Behind the table of a welding positioner turns a large gear with a pinion below it. Design the back wall of their guard; a band will be bent round its edge later. 60 a year, in spatter and dust.

Across, from the spindle axis, seen from the table (right, up):
- gear, tip radius 193 mm, at (0, 0)
- pinion, tip radius 35 mm, at (46, -215), its 44 mm hub passing through the wall
- rubber seal, 112 mm across, at (0, 0)
- copper contact shoe, 30 mm across, at (-65, 110), passing through to the gear
- four M6 button screws at (±150, -56) and (±150, 24), heads 10.5 × 3.3 mm.

In depth, from the beam that carries it: spacers 4 mm long and 20 mm across under the screws, pinion teeth from 8 mm, gear from 11 mm. The beam's top is 61 mm above the spindle.

Depth is the tight direction: the wall has 4 mm behind it and pinion teeth 8 mm out. A flat 2 mm sheet leaves 2 mm to those teeth. I choose DC01, laser cut, which welds easily to band and spacers.

**Outline.** A circle round the spindle would need 220 + 35 + 9 = 264 mm radius to cover the pinion. Moving the centre 39 mm down brings that to 241 mm, still 9 mm beyond the gear's teeth at the top.

**Openings.**
- 116 mm round the seal, 2 mm clear all round.
- 52 mm round the pinion's hub, 4 mm clear.
- Four of 12 mm, so that the screw heads sink through and seat on the spacers. They end at 7.3 mm, 3.7 mm short of the gear; on top of the sheet they would leave only 1.7 mm.
- A window 190 × 68 mm, starting level with the beam's top, for the shoe, with at least 4 mm above it.

The part in CadQuery (millimetres):

```python
"""Guard disc. Its middle lies below the spindle, so that it covers the pinion too. The origin is that middle, 39 mm below the spindle axis, on the face toward the beam and 4 mm from it; z points to the table. The table closes the other side, and the teeth are greased through the gap."""

import math
import cadquery as cq

AXIS_Z = 495
SPINDLE_OFFSET = 76
SPINDLE_Z = AXIS_Z + SPINDLE_OFFSET
MODULE = 4
PINION_TEETH = 15
PINION_HOLE_D = 52
GEAR_TEETH = 95
ROTATION_PINION_ANGLE, ROTATION_CENTRES = 282, MODULE * (GEAR_TEETH + PINION_TEETH) / 2
GUARD_T = 2
GUARD_R = 241
GUARD_Z = 532
WINDOW_W, WINDOW_Z = 190, (632, 700)
GUARD_SCREWS = [(y, z) for y in (-150, 150) for z in (515, 595)]
GUARD_HEAD_HOLE_D = 12
GUARD_BORE = 116


def polar(radius, angle):
    return radius * math.cos(math.radians(angle)), radius * math.sin(math.radians(angle))


REDUCER_Y, REDUCER_Z = polar(ROTATION_CENTRES, ROTATION_PINION_ANGLE)[0], SPINDLE_Z + polar(ROTATION_CENTRES, ROTATION_PINION_ANGLE)[1]

disc = (
    cq.Workplane("XY")
    .circle(GUARD_R)
    .extrude(GUARD_T)
    .center(0, sum(WINDOW_Z) / 2 - GUARD_Z)
    .rect(WINDOW_W, WINDOW_Z[1] - WINDOW_Z[0])
    .cutThruAll()
)
disc = (
    disc.copyWorkplane(cq.Workplane("XY", origin=(0, 0, GUARD_T)))
    .pushPoints([(0, SPINDLE_Z - GUARD_Z)])
    .hole(GUARD_BORE)
    .pushPoints([(REDUCER_Y, REDUCER_Z - GUARD_Z)])
    .hole(PINION_HOLE_D)
    .pushPoints([(y, z - GUARD_Z) for y, z in GUARD_SCREWS])
    .hole(GUARD_HEAD_HOLE_D)
)

result = disc
```
